This upright carries the left end of a welding positioner's tilting head and takes the pin that locks its angle. Datum: the tilt axis, y to the rear, z up.

- Steel base: top at z = -185.
- Head's side: 1.5 mm inside the upright.
- Fitted bolt: 20 mm, on the axis.
- Lock pin: 14 mm, 65 mm out, at 135, 165, 195 and 225 degrees from +y.
- Clamping lever: M10 stud at (0, -35).
- Insulating block: M5 screws at (-118, -83.5) and (-118, -148.5).
- Stop screws land square on the lines (98, -178) to (-5, -103) and (20, 8) to (-54, 82).

Spacers on the head sweep everything beyond 98 mm from the axis between 0 and 140 degrees. The bar that carries the stop screws moves in the upright's plane too: it stands behind y = 57 before the head tilts, sweeps everything from 57 to 98 mm between 0 and 90 degrees, and ends above z = 57. At either end of the tilt it stops 9 mm short of the stop line there. With the head vertical, a faceplate fills the space in front of y = -105 above z = 7. The pin must hold 215 N m. Indoors, with spatter; 300 a year.

The pin's load governs: 215 N m at 65 mm is 3.3 kN. In 10 mm S235 plate, with 1 mm lost to the lead-in, that presses on the hole's wall with 3,300 / (14 x 9) = 26 MPa, so plain mild steel will do.

The outline is laser-cut and tumbled. Its rear and top slopes lie on the two stop lines, so the cut edges serve as stops and need no extra blocks. The foot is 256 mm long to spread the tilting moment over the base. About 10 mm of steel remains round the pivot and almost 20 mm between neighbouring index holes.

Welding to the base will pull the plate, so the pivot and index holes are reamed afterwards, the index holes through a jig located in the pivot. The M10 and both M5 holes are tapped right through.

The model, in build123d:

```python
"""Left upright, lying flat with the tilt axis along z: x is the brief's y, y is its z. The outer face is at z = 0, and the head lies on +z."""

import math
from build123d import *

TILT_Z = 215  # height of the tilt axis over the bench, from which the heights below are taken too
LEAD_IN = 0.5
BASE_H = 30
UPRIGHT_T = 10
UPRIGHT_CORNERS = [(-158, BASE_H), (98, BASE_H), (98, 37), (-5, 112, 25), (-4, 152, 8), (20, 164, 16), (20, 223, 20), (-54, 297, 14), (-137, 160)]
PIVOT_D = 20
INDEX_R, INDEX_D, INDEX_FIRST, INDEX_STEP, INDEX_COUNT = 65, 14, 135, 30, 4
CLAMP_R = 35
CLAMP_THREAD = 10
BLOCK_Y = -118
BLOCK_Z = 99
BLOCK_SCREWS = 65
DOWN = (Align.CENTER, Align.CENTER, Align.MAX)


def polar(r, angle):
    return r * math.cos(math.radians(angle)), r * math.sin(math.radians(angle))


def at(x, y, z, toward=(0, 0, 1), x_dir=None):
    """The place of a piece whose z axis points that way."""
    return Location(Plane((x, y, z), x_dir or ((0, 1, 0) if toward[0] else (1, 0, 0)), toward))


def outline(corners, plane=Plane.XY):
    """A sketch through corners (x, y) or (x, y, radius)."""
    with BuildSketch(plane) as sketch:
        Polygon(*[c[:2] for c in corners], align=None)
        for c in corners:
            if len(c) == 3:
                fillet(sketch.vertices().sort_by_distance((c[0], c[1], 0))[0], c[2])
    return sketch.sketch


def drilled(d, depth, lead_in=0):
    """Holes that go down from the current locations."""
    Cylinder(d / 2, depth, align=DOWN, mode=Mode.SUBTRACT)
    if lead_in:
        Cone(d / 2, d / 2 + lead_in, lead_in, align=DOWN, mode=Mode.SUBTRACT)


UPRIGHT_OUTLINE = [(c[0], c[1] - TILT_Z, *c[2:]) for c in UPRIGHT_CORNERS]
INDEX_HOLES = [polar(INDEX_R, INDEX_FIRST + k * INDEX_STEP) for k in range(INDEX_COUNT)]
BLOCK_HOLES = [(BLOCK_Y, BLOCK_Z - TILT_Z + k * BLOCK_SCREWS / 2) for k in (-1, 1)]


def from_below(points):
    return Locations(*[at(x, y, 0, (0, 0, -1)) for x, y in points])


with BuildPart() as upright:
    extrude(outline(UPRIGHT_OUTLINE), UPRIGHT_T)
    with from_below([(0, 0)]):
        drilled(PIVOT_D, UPRIGHT_T, LEAD_IN)
    with from_below(INDEX_HOLES):
        drilled(INDEX_D, UPRIGHT_T, 2 * LEAD_IN)
    with from_below([(0, -CLAMP_R)]):
        drilled(CLAMP_THREAD, UPRIGHT_T)
    with from_below(BLOCK_HOLES):
        drilled(5, UPRIGHT_T)

result = upright.part
```
